A floor robot has its main switch and charging socket in a recess of its curved side wall. This part closes the recess and carries both. 50,000 a year.

Datum: the middle of the mounting face; x along the wall, y up, z outward.

- Wall opening: x -37 to 27.5, y -13.3 to 12.7. The wall is 3 mm thick and its outside has a radius of 158.8 mm at the top edge, about a vertical axis 151.5 mm behind the datum.
- Switch: cut-out 19.2 x 13, rim 21 x 15, panel 0.8 to 2.5 mm thick.
- Socket: cut-out 11 x 11, rim 13 x 14, clips made for a 2 mm panel.
- Body ribs meet it from below at x ±19, y -15.3, and from above at x ±12, y 14.7. All four also back it at z -2.
- Plug pushed and pulled with 20 N; switch pressed with 3 N.
- Visible, indoors; no tools to fit it.

The socket's clips settle the panel at 2 mm, which also suits the switch. The middle 42 mm is flat for the two rims, and from there the face slopes out at both ends until it meets the curved wall at the top edge. At the bottom edge, where the wall's radius is 160 mm, it stays about 1.4 mm behind the wall's outside. Switch and socket sit side by side, with 4.2 mm of plate between their cut-outs and 2.3 mm between their rims. A low raised frame, 42 x 21, surrounds them.

I hold the plate without screws. Ledges and ears behind the edges of the opening keep it from being pulled out, and they reach exactly to the ribs above and below. Pushing a plug loads the ribs at its back.

ABS, injection moulded, gives a good visible face. The sloping ends would be thick lumps, so they are cored from behind. Small cores with flat tops would leave up to 3.7 mm over the one at the short end and 3.6 mm beside the one at the long end, against 2 mm in the flat, and the visible face would sink there. So the cores follow the slope and leave 2 mm over them, measured along z; square to the steep short end, that is 1.6 mm. A low step widens each core as far as the ledges, and at the short end under the ear, so that the walls round them are about 2 mm thick too. Everything draws along z, so two plates make the mould, with the gate on a hidden ledge. Where the sloping ends run beside the ledges, the two have opposed drafts. If the ledges started only 0.1 mm inside the opening, slits less than 0.05 mm wide and about 2 mm deep would be left, and no mould steel can be that thin. So the ledges start 0.2 mm inside it, and overlap the ends as high as both stand.

CAD program (CadQuery, mm):

```python
"""Switch plate."""

import math
import cadquery as cq

WALL = 3
DRAFT = 0.6
BELT, BELT_R = 24, 160  # seam between chassis and upper shell
TOP, TOP_R = 75, 157.6
RECESS_REAR, RECESS_FRONT, RECESS_TOP = -37, 27.5, 50
PLATE_R, PLATE_W, PLATE_H, PLATE_Z, PLATE_T = 151.5, 42, 21, 37.3, 2
ROCKER_AT, JACK_AT = 8, -11.3
JACK_CUT = 11


def skin(z):
    """Radius of the side wall."""
    return BELT_R + (TOP_R - BELT_R) * (z - BELT) / (TOP - BELT)


def block(x0, x1, y0, y1, z0, z1, r=0, slope=DRAFT):
    """A rib, pad or pocket with its size at z0."""
    sketch = cq.Sketch().rect(x1 - x0, y1 - y0)
    if r:
        sketch = sketch.vertices().fillet(r).reset()
    return (
        cq.Workplane("XY", origin=((x0 + x1) / 2, (y0 + y1) / 2, z0))
        .placeSketch(sketch)
        .extrude(z1 - z0, taper=slope)
    )


def across(points, y0, y1):
    """The side outline (x, z) extruded from y0 to y1."""
    return cq.Workplane("XZ", origin=(0, y1, 0)).polyline(points).close().extrude(y1 - y0)


def make_switch_plate():
    """z points outward, from the face that carries jack and rocker."""
    low, high = BELT - PLATE_Z, RECESS_TOP - PLATE_Z
    reach = lambda u: math.sqrt((skin(RECESS_TOP) - 0.1) ** 2 - u * u) - PLATE_R
    front = [
        (RECESS_REAR + 0.6, reach(RECESS_REAR)),
        (-PLATE_W / 2, 0),
        (PLATE_W / 2, 0),
        (RECESS_FRONT - 0.6, reach(RECESS_FRONT)),
    ]
    back = [(RECESS_FRONT - 0.6, -PLATE_T), (RECESS_REAR + 0.6, -PLATE_T)]

    # ledges and ears behind the walls
    spread = 12 * math.tan(math.radians(DRAFT))
    opening = (  # the ledges overlap the sloping ends, and leave no slit
        cq.Workplane("YZ", origin=(RECESS_REAR + 0.7, 0, 0))
        .polyline([
            (low + 0.2, -PLATE_T - 1),
            (high - 0.2, -PLATE_T - 1),
            (high - 0.2 + spread, 9),
            (low + 0.2 - spread, 9),
        ])
        .close()
        .extrude(RECESS_FRONT - RECESS_REAR - 1.4)
    )
    inside = (
        cq.Workplane("XZ", origin=(0, high + 3, -PLATE_R))
        .circle(skin(RECESS_TOP) - WALL - 0.3)
        .extrude(high - low + 6)
    )
    hidden = (
        block(RECESS_REAR - 3, RECESS_FRONT + 3, low - 2, high + 2, -PLATE_T, 8)
        .cut(opening)
        .intersect(inside)
    )

    # cores follow the sloping ends; a low step widens each to the ledges, and in front under the ear
    under = [(x, z - PLATE_T) for x, z in front]
    cores = (
        block(RECESS_REAR + 2.6, -24, low + 2, high - 2, -PLATE_T, 3, 0.8)
        .union(block(RECESS_REAR + 4, -22, low, high, -PLATE_T, -1, 0.8))
        .union(block(22.5, RECESS_FRONT - 2.6, low + 2, high - 2, -PLATE_T, 3, 0.8))
        .union(block(21.5, RECESS_FRONT + 1, low, high, -PLATE_T, -0.3, 0.8))
        .intersect(across(
            [*under, (RECESS_FRONT + 2, 0), (RECESS_FRONT + 2, -PLATE_T - 1), (RECESS_REAR, -PLATE_T - 1)],
            low - 1, high + 1,
        ))
    )

    plate = (
        across(front + back, low, high)
        .intersect(block(RECESS_REAR, RECESS_FRONT, low + 0.05, high - 0.05, -PLATE_T, 8))
        .union(hidden)
        .union(block(RECESS_REAR, RECESS_FRONT, low - 1, high + 1, -PLATE_T, -0.1, slope=0))
        .cut(cores)
    )
    # raised frame
    plate = plate.union(block(-PLATE_W / 2, PLATE_W / 2, -PLATE_H / 2, PLATE_H / 2, -0.5, 1.4, 1.5, 5))
    plate = plate.cut(
        block(1.3 - PLATE_W / 2, PLATE_W / 2 - 1.3, 1.3 - PLATE_H / 2, PLATE_H / 2 - 1.3, 0, 2, 0.6, -10)
    )
    return (
        plate
        .cut(cq.Workplane("XY").center(ROCKER_AT, 0).box(ROCKER_SWITCH_CUT_L, ROCKER_SWITCH_CUT_W, 10))
        .cut(cq.Workplane("XY").center(JACK_AT, 1).box(JACK_CUT, JACK_CUT, 10))
    )


ROCKER_SWITCH_CUT_L = 19.2  # cut-out length
ROCKER_SWITCH_CUT_W = 13  # cut-out width

result = make_switch_plate()
```
